Needed: 6,000 pivot pins a year, three per switch. Each joins an insulating link to the forked aluminium crank that swings an isolator's blades. The fork is 50 mm wide overall, with a 19.6 mm slot in its middle. The glass-epoxy link in the slot is 19 mm thick. All holes are 10 mm. The link pulls with about 330 N to free the blades; allow 1,000 N for the jerk at the start. A rod with an 11 mm end radius turns beside the crank, on both sides, its centre 22.2 mm from the pin's. The pin goes in from one side during bench assembly and has to come out again for repair. It works in dry gas.

A headed pin with a spring clip goes in from one side and comes out again without damage. At 6,000 a year the head is upset cold from wire, and the groove is rolled between dies. 23MnB4 suits this: it is soft enough to head and hardens afterwards. The shank is then ground to 9.95 mm, for 0.05 mm of play.

Neither heading nor grinding can leave a sharp corner where the shank meets the head. A radius of 0.4 mm there would ride on the edge of the crank's hole and take up most of the 0.3 mm of end play. So the shank has a rounded undercut under the head, 0.3 mm deep and 1 mm wide, rolled along with the groove. Its radii of 0.25 mm end below the shank's surface, clear of the hole's edge.

The load is small. At 1,000 N the pin, which is loose in both link and fork, bends with about 1,000 × 50 / 8 = 6.3 N m, or 65 MPa. The 10 mm diameter is set by the holes, and it keeps the pressure on the laminate near 5 MPa.

The head is 15 mm across and 3 mm thick, so it stays 3.7 mm clear of the rod beside it. The groove starts 50.3 mm from the head, which leaves 0.3 mm of end play on the 50 mm fork. It is 8 mm in diameter and 1.05 mm wide, for a standard 1 mm clip, and 2.5 mm of shank behind it backs the clip.

The part in CadQuery (millimetres):

```python
"""Link pin."""

import cadquery as cq

END_PLAY = 0.3
RUN = 0.05  # off a shaft that runs
PIN_D = 10
CRANK_W = 50
PIN_HEAD, CLIP_GROOVE, PIN_END = (15, 3), (8, 1.05), 3.5  # groove to DIN 6799
UNDERCUT, ROOT_R = (0.3, 1), 0.25  # depth and width under the head; its radii stay below the shank's surface
LINK_PIN_GRIP = CRANK_W + END_PLAY

grip = LINK_PIN_GRIP
r, (head, high) = (PIN_D - RUN) / 2, PIN_HEAD

shank = cq.Workplane("XY").circle(r).extrude(grip + PIN_END).faces(">Z").edges().chamfer(1)

groove = (
    cq.Workplane("XY")
    .workplane(offset=grip)
    .circle((PIN_D + 1) / 2)
    .circle(CLIP_GROOVE[0] / 2)
    .extrude(CLIP_GROOVE[1])
)

undercut = (
    cq.Workplane("XY")
    .circle((PIN_D + 1) / 2)
    .circle(r - UNDERCUT[0])
    .extrude(UNDERCUT[1])
    .edges(cq.selectors.RadiusNthSelector(0))
    .fillet(ROOT_R)
)

pin = (
    cq.Workplane("XY")
    .workplane(offset=-high)
    .circle(head / 2)
    .extrude(high)
    .faces("<Z")
    .edges()
    .fillet(1)
    .union(shank)
    .cut(groove)
    .cut(undercut)
)

result = pin
```
